To take the play out of a gimbal's last gear pair, a loose gear is sprung round against the fixed output gear so that both pinch the pinion's teeth. The fixed gear has 72 teeth of module 0.5; the hardened steel pinion has 18 and stands 22.5 mm away. The loose gear turns on a titanium seat of 22.97 mm diameter, between the fixed gear's face and a lip 2.15 mm from it, and needs 0.15 mm of end float. Two springs of 6.9 N, 2.5 mm across and 5.5 mm long when fitted, lie half in each gear at 14.3 mm radius, at 20° and 200°; the fixed gear's pockets are 1.35 mm deep and one tooth longer than the spring, anticlockwise. Winding on is by one tooth, held by a 1.5 mm pin at 15 mm radius, 110°. Angles run anticlockwise from the middle of one of the fixed gear's teeth, seen from the lip's side. It works in vacuum. Yearly need: 40.

The gear only slides through a fraction of a degree, but it does so under load on titanium and against hardened steel. Phosphor bronze is unlike both, so it is less prone to gall if the grease thins. Bare titanium can still smear on it, so the seat must be kept greased.

The load is light. Two springs give 2 × 6.9 × 14.3 = 197 N·mm, or 11 N at the teeth, so a 2 mm face is enough. That thickness also leaves the 0.15 mm of float under the lip.

Each spring pocket is 1.35 mm deep. With its opposite half it makes 2.7 mm for the 2.5 mm spring, and 0.65 mm of floor remains. The pockets extend one tooth, 1.25 mm, clockwise, opposite to those in the fixed gear, so that winding on compresses the springs. The bore is 23 mm, for 0.03 mm of running play, with its front edge chamfered. The blank is turned, milled for pockets and pin hole, and hobbed with a tooth in line with the pin hole, within 0.03 mm at the pitch circle. The pinned pair has only 0.06 mm of play in which to enter the pinion.

The model, in CadQuery:

```python
"""Scissor gear, the loose one. Z is its axis and points from the fixed gear to the lip; the fixed gear's face is at Z = -1."""

import math
import cadquery as cq


def polar(r, angle):
    return (r * math.cos(math.radians(angle)), r * math.sin(math.radians(angle)))


LEAD_IN = 0.3
COARSE = 0.5
OUTPUT_TEETH = 72
THINNING = 0.03
SCISSOR_FACE = (-1, 1)
SCISSOR_SEAT_D = 23
COIL_SPRING_FITTED = 5.5
SPRING_R, SPRING_ANGLES, SPRING_POCKET_W, SPRING_POCKET_H, SPRING_POCKET_R = 14.3, (20, 200), 3.2, 1.35, 0.65
RIG_HOLE, RIG_D = polar(15, 110), 1.5  # a pin through both halves keeps them wound until they are in mesh


def involute_gear(plane, module, teeth):
    """20 degree involute teeth, the first on +X."""
    pitch = module * teeth / 2
    base, root, tip = pitch * math.cos(math.radians(20)), pitch - 1.25 * module, pitch + module
    middle = (root + tip) / 2

    def roll(r):
        a = math.acos(base / r)
        return math.degrees(math.tan(a) - a)

    def half(r):
        return 90 / teeth - math.degrees(THINNING / 2 / pitch) + roll(pitch) - roll(r)

    step = 360 / teeth
    outline = plane.moveTo(*polar(root, -half(root)))
    for k in range(teeth):
        angle = k * step
        outline = (
            outline
            .threePointArc(polar(middle, angle - half(middle)), polar(tip, angle - half(tip)))
            .threePointArc(polar(tip, angle), polar(tip, angle + half(tip)))
            .threePointArc(polar(middle, angle + half(middle)), polar(root, angle + half(root)))
            .threePointArc(polar(root, angle + step / 2), polar(root, angle + step - half(root)))
        )
    return outline.close()


z0, z1 = SCISSOR_FACE
part = (
    involute_gear(cq.Workplane("XY", origin=(0, 0, z0)), COARSE, OUTPUT_TEETH)
    .pushPoints([RIG_HOLE])
    .circle(RIG_D / 2)
    .extrude(z1 - z0)
)

seat_r = SCISSOR_SEAT_D / 2
seat = (
    cq.Workplane("XZ")
    .polyline([(0, z0), (seat_r, z0), (seat_r, z1 - LEAD_IN), (seat_r + LEAD_IN, z1), (0, z1)])
    .close()
    .revolve(360, (0, 0, 0), (0, 1, 0))
)
part = part.cut(seat)

# Each pocket is one tooth longer than its spring, on the clockwise side
tooth = 2 * math.pi * SPRING_R / OUTPUT_TEETH
pocket = (
    cq.Workplane("XY")
    .box(SPRING_POCKET_W, COIL_SPRING_FITTED + tooth, SPRING_POCKET_H, centered=(True, True, False))
    .edges("|Z")
    .fillet(SPRING_POCKET_R)
    .translate((SPRING_R, -tooth / 2, z0))
)
for angle in SPRING_ANGLES:
    part = part.cut(pocket.rotate((0, 0, 0), (0, 0, 1), angle))

result = part
```
